This wing rib stands 362 mm from the aircraft's centreline, just outboard of a motor nacelle's middle, and helps to carry that nacelle. The same piece serves both wings: 120 a year.

y aft and z up from the wing's reference; leading edge at y -183, chord 340 mm, depth 45 mm.
- Skins: inner faces 1 mm inside the section, bond included. A strip behind the leading edge reaches to y -175.
- Tubes, all bonded to the rib: 22 mm at y -108, z 10.5; 28 mm at y -70, z 14; 10 mm at y 40, z 9.
- Eight foam webs, 5 mm thick, cross the rib along the span at y -128, -90, -51, -15, 21, 56, 87 and 115, and drop in from above.
- Leads: two bundles at z 12, near y -1 and y -23, on either side of a foam web.
- Nacelle: a web lies against the outboard face, below the wing, between y -165 and -105. The wing's underside there is at z -11.

The motor pulls with 35 N, shared with a second rib.

Half of 35 N is a small force; the real question is how it gets out of the wing. I let the rib itself grow a tongue through the lower skin, 60 mm long and down to z -30. The nacelle's web laps it over almost 19 mm of height, and the pull goes through wood to the tubes without relying on the skin.

The tube holes are 0.2 mm over size for epoxy. The largest leaves about 7.5 mm of wood above and 8 mm below, and nearly 13 mm to its neighbour. A 48 x 14 mm slot passes the leads.

Notches 5.3 mm wide and up to 6 mm deep take the foam webs from above. The nose is cut back to y -174.5 for the strip, and the tail ends at 90% of the chord, where the section gets too thin to be worth filling.

Flat 3 mm birch plywood, laser-cut, holds every one of these places to its neighbours in one cut.

The model, in build123d:

```python
"""Rib B."""

import math
from typing import NamedTuple
from build123d import *

GLUE = 0.1
SLIP = 0.3  # play of the foam webs in their notches, and of the tubes in ribs that slide on them
PLY = 3
ROOT_X, ROOT_Z, DROOP = 135, 189, 1
WING = [(ROOT_X, -183, 177, 47, 0), (1225, -183, 82, 38, 0)]
CAMBER, FLAT_FROM, EDGE = 0.042, 0.17, 0.6  # shares of the chord; half the trailing edge
WING_WALL = 0.9
SPAR, REAR_SPAR = (-108, 10.5), (40, 9)  # y and z in the wing
SPAR_TUBE = (22, 20)
SMALL_TUBE = (10, 8)
SLEEVE_TUBE = (28, 25.2)
JOINER_Y = -70
JOINER_Z = 199
NACELLE_X = 328
NACELLE_WEB = 36
RIB_X = [*(NACELLE_X + way * (NACELLE_WEB - GLUE - PLY / 2) for way in (-1, 1)), 720, 828, 1095]
RIB_TONGUE = (-165, -105, -30)  # front, back and foot of the tongues that carry a nacelle
NOSE_STRIP = 8  # how far the strip behind the leading edge reaches aft
WEB_T = 5
WEB_NOTCH = 6
INNER_WEBS = (152, 587), [(-128, -128), (-90.5, -90.5), (-51, -51), (-15, -15), (21, 21), (58, 54), (93, 81), (126, 104)]  # x of the ends; y of each web there
OUTER_WEBS = (613, 1215), [(-131, -131), (-88, -88), (-48, -48)]
REAR_SPAR_END = 834
WAY_Y, WAY_Z = -14, 12  # cable way through the ribs
BOOM_X = 600


def rounded(corners):
    """A flat face through corners (u, v) or (u, v, radius)."""
    face = Face(Wire.make_polygon([c[:2] for c in corners]))
    for c in (c for c in corners if len(c) > 2):
        face = face.fillet_2d(c[2], [face.vertices().sort_by_distance((*c[:2], 0))[0]])
    return face


def arcs(points):
    threes = zip(points[::2], points[1::2], points[2::2])
    return [Edge.make_three_point_arc(a, b, c) if (b - a).cross((c - a).normalized()).length > 0.002 else Edge.make_line(a, c) for a, b, c in threes]


def station(rows, x):
    """The row of a straight-tapered panel at x."""
    share = (x - rows[0][0]) / (rows[1][0] - rows[0][0])
    return tuple(a + (b - a) * share for a, b in zip(*rows))


def foil_point(row, camber, side, share, wall=0):
    """A point of a four-digit NACA section, on its upper (1) or lower (-1) side, one wall inside."""
    x, lead, trail, depth, lift = row

    def at(s):
        if camber and side < 0 and FLAT_FROM < s < 1:  # the wing's underside is flat
            return at(FLAT_FROM) + (at(1) - at(FLAT_FROM)) * ((s - FLAT_FROM) / (1 - FLAT_FROM))
        half = 5 * depth * (0.2969 * s ** 0.5 - 0.126 * s - 0.3516 * s ** 2 + 0.2843 * s ** 3 - 0.1036 * s ** 4) + EDGE * s
        mean = camber * (trail - lead) * (s / 0.2 - (s / 0.4) ** 2 if s < 0.4 else (0.2 + 0.8 * s - s * s) / 0.36)
        return Vector(x, lead + (trail - lead) * s, lift + mean + side * half)

    if not share:
        return at(0) + Vector(0, wall, 0)
    along = (at(share) - at(share - 1e-7)).normalized()
    return at(share) + Vector(0, along.Z, -along.Y) * (side * wall)


INSIDE = WING_WALL + GLUE


def joiner_height(x):
    """The joiner is level, so it rises in the drooping panel."""
    return (JOINER_Z - ROOT_Z) / math.cos(math.radians(DROOP)) + (x - ROOT_X) * math.tan(math.radians(DROOP))


class Web(NamedTuple):
    """Foam that stands between the skins and keeps them from buckling"""
    span: tuple
    ends: tuple  # y at both

    def y(self, x):
        return station(list(zip(self.span, self.ends)), x)[1]

    def heights(self, x):
        """Of its foot, of its top, and of the floor of its notch in a rib."""
        row = station(WING, x)
        foot, top = (foil_point(row, CAMBER, side, (self.y(x) - row[1]) / (row[2] - row[1]), INSIDE).Z for side in (-1, 1))
        return foot, top, top - min(WEB_NOTCH, 0.4 * (top - foot))

    def way(self):
        return Vector(self.span[1] - self.span[0], self.ends[1] - self.ends[0]).normalized()

    def frame(self):
        return Plane((self.span[0], self.ends[0], 0), x_dir=self.way().cross(Vector(0, 0, 1)), z_dir=(0, 0, 1)).location


WEBS = {f"{bay} web {letter}": Web(span, ends) for bay, (span, rows) in (("Inner", INNER_WEBS), ("Outer", OUTER_WEBS)) for letter, ends in zip("ABCDEFGH", rows)}
x = RIB_X[1]

row, inboard, short = station(WING, x + PLY / 2), x < BOOM_X, x > REAR_SPAR_END
last, play = 0.7 if short else 0.9, 2 * GLUE if inboard else SLIP
upper, lower = ([Vector(p.Y, p.Z) for p in (foil_point(row, CAMBER, side, last * (k / 20) ** 2, INSIDE) for k in range(21))] for side in (1, -1))
with BuildPart() as rib:
    with BuildSketch(Plane.YZ):
        add(Face(Wire([*arcs(lower), Edge.make_line(lower[-1], upper[-1]), *arcs(upper[::-1])])))
        with Locations((row[1] + NOSE_STRIP + 0.5, 0)):
            Rectangle(20, 60, align=(Align.MAX, Align.CENTER), mode=Mode.SUBTRACT)  # for the nose strip
        if inboard:
            front, back, foot = RIB_TONGUE
            add(rounded([(front, 0), (front, foot, 4), (back, foot, 4), (back, 0)]))
        holes = [(SPAR, SPAR_TUBE[0] + play)] + [(REAR_SPAR, SMALL_TUBE[0] + play)] * (not short)
        holes += [((JOINER_Y, joiner_height(x)), SLEEVE_TUBE[0] + play)] if inboard else [((JOINER_Y, 10), 20), ((-150, 5), 13)]
        for at, d in holes:
            with Locations(at):
                Circle(d / 2, mode=Mode.SUBTRACT)
        with Locations((WAY_Y - 12 * short, WAY_Z - 2 * short)):
            SlotOverall(*((28, 12) if short else (48, 14)), mode=Mode.SUBTRACT)  # cable way
        with Locations(*((web.y(x), web.heights(x)[2]) for web in WEBS.values() if web.span[0] < x < web.span[1])):
            Rectangle(WEB_T + SLIP, 20, align=(Align.CENTER, Align.MIN), mode=Mode.SUBTRACT)
    extrude(amount=PLY / 2, both=True)

result = rib.part
```
